A model-car wheel is driven by a hexagon on its axle. Design that hexagon for a small robot car. Datum: the outer face of the hub bearing's inner ring; positions run outward along the axle.

1. Axle 4 mm, with a cross pin 1.5 mm thick and 10 mm long, centred at 0.85 mm.
2. Bearing inner ring: 5.4 mm outside diameter. The shield and outer ring beside it stand still.
3. Wheel pocket: 12.16 mm across flats, with corners of 1 mm radius and a foot of 0.8 mm radius. It opens at 0.8 mm, and its floor, at 5.4 mm, must seat squarely.
4. An M4 nut clamps wheel, hexagon and bearing together.
5. Torque: 0.26 N·m peak, both ways.
6. Wheels are changed often, by students.
7. 400 a year.

Hexagon bar in 6061-T6 already has the 12 mm flats, so they need no milling.

A sharp 12 mm hexagon measures 13.86 mm over its corners. The pocket's rounded corners leave only about 13.7 mm, so I turn the corners down to 13.6 mm. A chamfer of 1.6 mm from that diameter clears the round foot, and the end face then seats on the pocket's floor.

At the bearing end a nose 5.4 mm across and 0.3 mm long touches the inner ring alone and holds the full face off the shield. A slot 1.6 mm wide, open toward the bearing, drops over the cross pin. At 0.26 N·m the pin pushes with about 37 N on each side, roughly 9 MPa on the slot. The bore is 4.1 mm, so the piece slides off by hand when the wheel is removed.

CAD program (CadQuery, mm):

```python
"""Wheel hex.

z runs outward along the axle from the kingpin, the pivot on which the wheel steers.
The brief's datum, the outer face of the bearing's inner ring, is at z = 12.6.
"""

import math

import cadquery as cq

HUB_BEARING = (4, 8, 3)
SHAFT_D = 4
HUB_SEATS = (4.5, 9.5)  # hub bearings, from the kingpin
HUB_SPACER = (4.1, 5.4, 2.1)  # 0.1 longer than the web between the seats, so that the wheel nut never loads the balls
HUB_RINGS = (HUB_SEATS[0], HUB_SEATS[0] + HUB_BEARING[2] + HUB_SPACER[2])
WHEEL_PIN_D, WHEEL_PIN_X = 1.5, 13.45
HEX_AF, HEX_X = 12, (12.9, 18)  # 12 mm model-car wheel hexagon
HEX_CORNERS, HEX_CHAMFER = 13.6, 1.6  # turned to clear the round corners of the rim's pocket
HEX_NOSE = (HUB_SPACER[1], HUB_RINGS[1] + HUB_BEARING[2])  # bears on the inner ring alone

HEX_SLOT = WHEEL_PIN_X + WHEEL_PIN_D / 2 + 0.1

turned = (
    cq.Workplane("XY", origin=(0, 0, HEX_X[0]))
    .circle(HEX_CORNERS / 2)
    .extrude(HEX_X[1] - HEX_X[0])
    .faces(">Z")
    .chamfer(HEX_CHAMFER)
)
nose = (
    cq.Workplane("XY", origin=(0, 0, HEX_NOSE[1]))
    .circle(HEX_NOSE[0] / 2)
    .extrude(HEX_X[0] - HEX_NOSE[1])
)
slot = cq.Workplane("XY", origin=(0, 0, HEX_NOSE[1])).box(
    2 * HEX_AF, WHEEL_PIN_D + 0.1, HEX_SLOT - HEX_NOSE[1], centered=(True, True, False)
)

hexagon = (
    cq.Workplane("XY", origin=(0, 0, HEX_X[0]))
    .polygon(6, HEX_AF / math.cos(math.radians(30)))
    .extrude(HEX_X[1] - HEX_X[0])
    .intersect(turned)
    .union(nose)
    .faces(">Z")
    .workplane(origin=(0, 0, 0))
    .hole(SHAFT_D + 0.1)
    .cut(slot)
)

result = hexagon
```
